Clean cutting oil comes back to a lathe from the workshop's filter plant through a DN32 steel pipe. At the machine's left end a shut-off valve waits for it, with its axis horizontal. This part leads from the valve down to the plant's pipe.
- Datum: the end of the part inside the valve's flange, on the valve's axis.
- Flange: female pipe thread Rp 1 1/4, 20 mm deep, for pipe of 42.4 mm outside.
- Plant's pipe: also 42.4 outside; it comes up vertically 110 mm out from the datum, and meets the part 170 mm below the axis.
- Room: 150 mm out from the datum, as floor space is limited.
- Oil at up to 2 bar and 60 l/min; knocks from trucks and feet.
- 300 a year.

Both ends call for DN32 steel pipe, so the part is a length of that pipe in S235, 42.4 outside and 36 inside, bent once through 90 degrees. A bought elbow with two nipples would add joints that can leak. At 60 l/min the oil flows at 0.001 m³/s / 0.00102 m² = 1 m/s.

The bend has a radius of 70 on its centre line. Of the 110 mm to the vertical leg that leaves 40 straight: 20 for the thread and 20 free in front of the flange. A radius of 95 would leave 15, too little for the thread. The lower leg keeps 100 mm straight and ends plain, for the fitters to join to the plant's pipe.

The wall is thinnest under the taper thread, about 1.1 mm at the pipe's end. There 2 bar cause 0.2 × 36 / (2 × 1.1) = 3.3 N/mm², so the 3.2 mm wall serves the thread and the knocks, not the pressure. The outside is painted green.

CAD program (build123d, mm):

```python
"""Return elbow."""

import math
from build123d import *

OIL_PIPE_Y = 1260
RETURN_Z = 418
FILL_Z = 613
PIPES = {
    "Return pipe": ([(30, OIL_PIPE_Y, RETURN_Z), (400, OIL_PIPE_Y, RETURN_Z), (400, 920, RETURN_Z), (400, 820, RETURN_Z - 58)], 42.4, 85, 36),
    "Fill pipe": ([(-35, OIL_PIPE_Y, FILL_Z), (350, OIL_PIPE_Y, FILL_Z), (350, 760, FILL_Z), (350, 760, FILL_Z - 100)], 21.3, 50, 16.1),
    "Return elbow": ([(0, 0, 0), (-110, 0, 0), (-110, 0, -170)], 42.4, 70, 36),
    "Fill elbow": ([(0, 0, 0), (-240, 0, 0), (-240, 0, -120)], 21.3, 50, 16.1),
    "Spray pipe": ([(6, 0, 0), (-25, 0, 0), (-52, 0, -18)], 8, 20, 6),
}


def rounded(corners, radii, closed):
    """Lines through the corners, joined by tangent arcs."""
    spans = []
    for k, (corner, r) in enumerate(zip(corners, radii)):
        if not r:
            spans.append((corner, None, corner))
            continue
        back, on = (corners[k - 1] - corner).normalized(), (corners[(k + 1) % len(corners)] - corner).normalized()
        half = math.acos(back.dot(on)) / 2
        reach = r / math.tan(half)
        spans.append((corner + back * reach, corner + (back + on).normalized() * (r / math.sin(half) - r), corner + on * reach))
    edges = []
    for k, (start, middle, end) in enumerate(spans):
        if middle is not None:
            edges.append(Edge.make_three_point_arc(start, middle, end))
        following = spans[(k + 1) % len(spans)][0]
        if (closed or k + 1 < len(spans)) and (following - end).length > 1e-6:
            edges.append(Edge.make_line(end, following))
    return Wire(edges)


def tube(corners, d, bend, bore=0):
    path = rounded([Vector(*c) for c in corners], [0] + [bend] * (len(corners) - 2) + [0], False)
    mouth = Plane(corners[0], z_dir=Vector(*corners[1]) - Vector(*corners[0]))
    sweep(Face(Wire.make_circle(d / 2, mouth), [Wire.make_circle(bore / 2, mouth)] if bore else []), path)


with BuildPart() as piece:
    tube(*PIPES["Return elbow"])

result = piece.part
```
